- Upper and right part of a collar round a vacuum chamber's mouth. It stiffens the rim, holds the cabinet's front and takes the door clamp's pull.
- Datum: chamber axis; x right, z up, seen from the front.
- Chamber: 314.3 mm square outside, corners rounded to 10.8 mm, size varying slightly with welding.
- The collar's other part covers left and bottom; they meet on the diagonal from upper left to lower right.
- Cabinet screws, M4: at x 168.5, z 0 and ±120; and at z 168.5, x 0 and ±120.
- Clamp: a block 32 mm wide and 20 mm high, centred at x 196, z 0, stands on the front face and is pulled forward with up to 2.5 kN.
- The rim may be at 200 °C when the clamp is tightened.
- The cabinet's side wall begins at x 215.
- 400 ovens a year, one in each.

The clamp pulls 39 mm outside the chamber's wall, so the collar works as a bracket: 2500 N x 39 mm = 97.5 N·m. If 130 mm of its height shares this, 6.35 mm plate bends at 6 x 97,500 / (130 x 6.35²) = 112 MPa. At 200 °C, 304 stainless keeps about 127. How widely the pull spreads is still to be tested. The 130 mm ear runs out to x 212, level with the clamp block and 3 mm short of the cabinet.

Elsewhere the collar stands only 24 mm out from the chamber. The cabinet's screws then have 11 mm to the wall, room for a weld, and 13 mm to the outer edge. Their M4 threads are cut straight into the plate after welding.

It is laser-cut as an L and laid on from outside, so it closes on the tube whatever its welded size. Its inner corner has an 8 mm radius, smaller than the chamber's, and can't ride up on the bend.

The model, in build123d:

```python
"""Clamp collar. Origin: the chamber's axis at the collar's rear face; x runs right, y up (the brief's z), and z toward the front."""

from build123d import *

LIP_SCREW, LIP_SCREW_PITCH = 168.5, 120
LIP_ROW = (-LIP_SCREW_PITCH, 0, LIP_SCREW_PITCH)
SHELL_LIP_HOLES = [(s * LIP_SCREW, v) for s in (-1, 1) for v in LIP_ROW] + [(u, LIP_SCREW) for u in LIP_ROW]
PANEL_LIP_HOLES = [(u, -LIP_SCREW) for u in LIP_ROW]
BORE = 304.8
WALL = 4.76
HALF = BORE / 2 + WALL
COLLAR_T, COLLAR_H, COLLAR_R = 6.35, 24, 8
HINGE_EAR_X, HINGE_EAR_W, CLAMP_EAR_X, CLAMP_EAR_W = 209, 256, 212, 130  # the collar's ears behind hinge and clamp
X = Vector(1, 0, 0)
Y = Vector(0, 1, 0)


def hoop_mitre(side):
    """The diagonal on which a hoop's halves meet: it is bevelled, welded right through and dressed flush."""
    return Plane((0, 0, 0), z_dir=(X + Y) * side)


side = 1

with BuildPart() as collar:
    with BuildSketch() as outline:
        Rectangle(2 * (HALF + COLLAR_H), 2 * (HALF + COLLAR_H))
        Rectangle(HINGE_EAR_X, HINGE_EAR_W, align=(Align.MAX, Align.CENTER))
        Rectangle(CLAMP_EAR_X, CLAMP_EAR_W, align=(Align.MIN, Align.CENTER))
        fillet(outline.vertices(), COLLAR_R)
        RectangleRounded(2 * HALF, 2 * HALF, COLLAR_R, mode=Mode.SUBTRACT)
    extrude(amount=COLLAR_T)
    with Locations(*SHELL_LIP_HOLES, *PANEL_LIP_HOLES):
        Hole(2)  # M4
    split(bisect_by=hoop_mitre(side))

result = collar.part
```
